- Divides the two air chambers of a prosthetic knee's damper.
- Datum: its underside, z = 0.
- Cylinder: 26 mm bore, 53.6 mm long between end faces. The stroke takes 42.5 mm of that, and the piston must touch neither end. The lowest 3.1 mm of the bore widen to 26.6 mm, to lead the rings in; the piston comes down to 0.6 mm above the lower end, and its seal must stay above the widening.
- From above: a 9 mm rod, fixed by an M4 button-head screw from below. An O-ring 4.5 × 1 mm in the rod's end seals the screw's hole.
- From below: a compression spring 17.5 mm outside, on a seat with a 1 mm flange; it pushes up with 25 to 68 N and must stay centred.
- Seal: O-ring 23 × 1.5 mm, with low friction, because the spring alone returns the knee.
- Metal must not rub on the bore.
- Pressure: up to 20 bar from either side, or at most 1,060 N.
- 600 a year; low mass.

Cylinder length less stroke leaves 11.1 mm, and the piston takes 9 mm of it. The loads are small, so 6061-T6 turned on the lathe is enough and keeps the moving mass down.

The body is 25.7 mm across, 0.15 mm clear of the bore all round. One groove, 2 mm wide with a root of 23.33 mm, holds the O-ring at 11% squeeze, which keeps friction low. It starts 3 mm above the underside, so at the bottom of the stroke it lies 3.6 mm up the cylinder, just above the widening. A second groove, 1.85 mm wide, holds a split plastic guide ring that keeps the metal off the bore.

Underneath, an 18 mm cup 5.5 mm deep centres the spring's seat. It also hides the screw head, so neither costs length. On top, a 9 mm recess 0.8 mm deep locates the rod, and its flat floor closes on the O-ring in the rod's end. The web left between them is 2.7 mm thick; 1,060 N round the 7.6 mm screw head shears it at about 16 MPa. Bending is the harder test. Taken as a flat plate 2.7 mm thick, held at the head and with the whole load at its 26 mm rim, it sees 1.34 × 1,060 / 2.7² = 195 MPa. The deeper rim and the spread of the pressure bring that down, and 6061-T6 yields at about 275 MPa, so the web holds.

The model, in FreeCAD:

```python
"""Piston."""

import FreeCAD as App
import Part
from FreeCAD import Vector

LEAD_IN = 0.3
CHAMFER = 0.5
CLEARANCE_HOLE = {4: 4.5, 6: 6.6, 10: 11}
BORE_D = 26
ROD_D = 9
PISTON_D = 25.7
PISTON_L = 9
PISTON_SEAL_AT = 4
PISTON_CUP_L, PISTON_PILOT = 5.5, 0.8
PISTON_SCREW_D = 4
GUIDE_ROOT_D = 24
GUIDE_GROOVE_W = 1.85
GUIDE_AT = 6.9
SEAL_GROOVE_W = {1: 1.3, 1.5: 2}  # by the cord's thickness
SLIDING_SQUEEZE, RESTING_SQUEEZE = 0.11, 0.2
SLIDING_SEALS = ("rod", "piston")
SEALS = {"rod": (9, 1.5), "piston": (23, 1.5), "screw": (4.5, 1), "barrel": (16, 1), "base": (25, 1.5), "assist": (19, 1), "valve": (2.5, 1)}
SPRING_GUIDE_D = 18


def squeezed(seal):
    """Thickness of an O-ring's cord when fitted."""
    return SEALS[seal][1] * (1 - (SLIDING_SQUEEZE if seal in SLIDING_SEALS else RESTING_SQUEEZE))


def groove_d(seal, sealed_d):
    """Root of an O-ring's groove; the rod's ring lies outside what it seals, the others inside."""
    return sealed_d + (2 if seal == "rod" else -2) * squeezed(seal)


def groove_w(seal):
    return SEAL_GROOVE_W[SEALS[seal][1]]


def turned(*corners):
    """Half the section of a round piece, from corners given as (diameter, z)."""
    points = [Vector(d / 2, 0, z) for d, z in corners]
    return Part.Face(Part.makePolygon(points + points[:1]))


def groove(d, root_d, middle, width):
    """The corners of a groove, in rising order."""
    return (d, middle - width / 2), (root_d, middle - width / 2), (root_d, middle + width / 2), (d, middle + width / 2)


d, cup, hole, pilot = PISTON_D, SPRING_GUIDE_D, CLEARANCE_HOLE[PISTON_SCREW_D], PISTON_L - PISTON_PILOT
section = turned((hole, PISTON_CUP_L), (cup, PISTON_CUP_L), (cup, CHAMFER), (cup + 2 * CHAMFER, 0), (d - 2 * CHAMFER, 0), (d, CHAMFER),
                 *groove(d, groove_d("piston", BORE_D), PISTON_SEAL_AT, groove_w("piston")), *groove(d, GUIDE_ROOT_D, GUIDE_AT, GUIDE_GROOVE_W),
                 (d, PISTON_L - LEAD_IN), (d - 2 * LEAD_IN, PISTON_L), (ROD_D, PISTON_L), (ROD_D, pilot), (hole, pilot))
piston = section.revolve(Vector(0, 0, 0), Vector(0, 0, 1), 360)

result = piston
Part.show(result)
```
